- Carries the gas tap and spark button in the end wall of an outdoor fire table.
- Datum: centre of a flat seat in the wall, 206 × 186 mm (wide × high), with a 156 × 138 mm window. Four M5 threads at ±90 across, ±45 up.
- The wall's outer face leans inward by 1° toward the top. It is 3.8 mm in front of the seat at the datum and 3.2 mm at the knob's upper edge. No control may stick out past it.
- Tap: fixed from behind, axis 15 mm above centre. 6 mm spindle; two M4 threads 42 mm apart, level with it.
- Knob: 40 mm across; its end stands 30 mm in front of the tap's mounting face. Off is at the top, full flame at 90° and low at 210°, anticlockwise.
- Spark button: M18 body, 26 mm bezel.
- A 150 N shove on the knob.
- Rain; 500 a year.

Sinking the knob behind the wall's face asks for a tray. This one is laser cut and folded from 2 mm 304 stainless, which needs no paint outdoors.

The tray is 150 × 130 mm and 35 mm deep, so the knob's end lies 5 mm behind the seat and at least 8 mm inside the wall. Flanges of 25 mm rest on the seat. A shove on the knob therefore presses the panel home and doesn't pull on its screws; 150 N bends the floor by about 0.2 mm.

The button sits 53 mm below the tap, which leaves 20 mm between knob and bezel for a finger. Lines 0.3 mm deep mark off, full and low, 7 mm outside the knob's rim.

The folded corners have open reliefs, where rain drains from the tray. Flange holes are 6.5 mm for M5, since four bends lie between opposite screws.

CAD program (FreeCAD, mm):

```python
"""Control panel. The origin is the centre of the floor's back, 35 mm behind the seat; x runs across, y up and z out of the wall."""

import math

import FreeCAD as App
import Part
from FreeCAD import Vector

PANEL_T, BEND_R = 2, 2
FLANGE, SEAM, RELIEF, CORNER_R = 25, 0.2, 5, 3
M4_CLEAR = 4.5
M5_LOOSE = 6.5
PANEL = (150, 130, 35)
PANEL_SCREWS = [(x * 90, y * 45) for x in (-1, 1) for y in (-1, 1)]
TAP_Y, IGNITER_Y = 15, -38
TAP_HOLES = 42
SPINDLE = 6
FULL = 90
LOW = 210
TICK_R, TICK_L = 31, 8
PANEL_HOLES = [(0, TAP_Y, SPINDLE + 4), *[(s * TAP_HOLES / 2, TAP_Y, M4_CLEAR) for s in (-1, 1)], (0, IGNITER_Y, 18.3)]


def plate(length, width, height, z=0):
    """A box centred on the z axis, standing on z."""
    return Part.makeBox(length, width, height, Vector(-length / 2, -width / 2, z))


def bend(start, centre, end):
    """A quarter circle from start to end."""
    middle = centre + (start + end - centre * 2) * math.sqrt(0.5)
    return Part.Arc(start, middle, end).toShape()


def folded(width, depth, t):
    """A strip of sheet, folded up from the floor and out into the flange."""
    outer_r = BEND_R + t
    y = -width / 2
    lower = Vector(-outer_r, y, outer_r)
    upper = Vector(BEND_R, y, depth - BEND_R)
    points = [
        Vector(x, y, z)
        for x, z in (
            (-RELIEF, 0),
            (-outer_r, 0),
            (0, outer_r),
            (0, depth - BEND_R),
            (BEND_R, depth),
            (FLANGE, depth),
            (FLANGE, depth + t),
            (BEND_R, depth + t),
            (-t, depth - BEND_R),
            (-t, outer_r),
            (-outer_r, t),
            (-RELIEF, t),
        )
    ]
    centres = {1: lower, 3: upper, 7: upper, 9: lower}  # bends, by the point they start from
    edges = []
    for i, start in enumerate(points):
        end = points[(i + 1) % len(points)]
        if i in centres:
            edges.append(bend(start, centres[i], end))
        else:
            edges.append(Part.LineSegment(start, end).toShape())
    return Part.Face(Part.Wire(edges)).extrude(Vector(0, width, 0))


def tray(length, width, depth, holes, t):
    """A floor, four walls and four flanges; the flanges' underside lies at depth. The corner reliefs drain it."""
    box = plate(length - 2 * RELIEF, width - 2 * RELIEF, t)
    walls = []
    for turn, across, along in ((0, length, width), (90, width, length)):
        relief = plate(2 * RELIEF, 2 * RELIEF, 2 * RELIEF, -RELIEF)
        wall = folded(along - 2 * (t + SEAM), depth, t)
        for y in (-along / 2, along / 2):
            wall = wall.cut(relief.translated(Vector(0, y, 0)))
        wall = wall.translated(Vector(across / 2, 0, 0))
        for angle in (turn, turn + 180):
            walls.append(wall.rotated(Vector(0, 0, 0), Vector(0, 0, 1), angle))
    # the end flanges run on over the corners
    flanges = plate(length + 2 * FLANGE, width + 2 * FLANGE, t, depth)
    flanges = flanges.makeFillet(CORNER_R, [e for e in flanges.Edges if e.BoundBox.ZLength > t / 2])
    flanges = flanges.cut(plate(length + 2 * BEND_R, 2 * width, t, depth))
    box = box.multiFuse(walls + [flanges]).removeSplitter()
    for x, y, d in holes:
        box = box.cut(Part.makeCylinder(d / 2, t, Vector(x, y, 0)))
    return box


panel = tray(*PANEL, PANEL_HOLES, PANEL_T)
for x, y in PANEL_SCREWS:
    panel = panel.cut(Part.makeCylinder(M5_LOOSE / 2, PANEL_T, Vector(x, y, PANEL[2])))
for angle in (0, FULL, LOW):  # ticks at off, full and low flame
    tick = (
        plate(0.3, TICK_L, 0.3, PANEL_T - 0.3)
        .translated(Vector(0, TICK_R, 0))
        .rotated(Vector(0, 0, 0), Vector(0, 0, 1), angle)
        .translated(Vector(0, TAP_Y, 0))
    )
    panel = panel.cut(tick)

result = panel
Part.show(result)
```
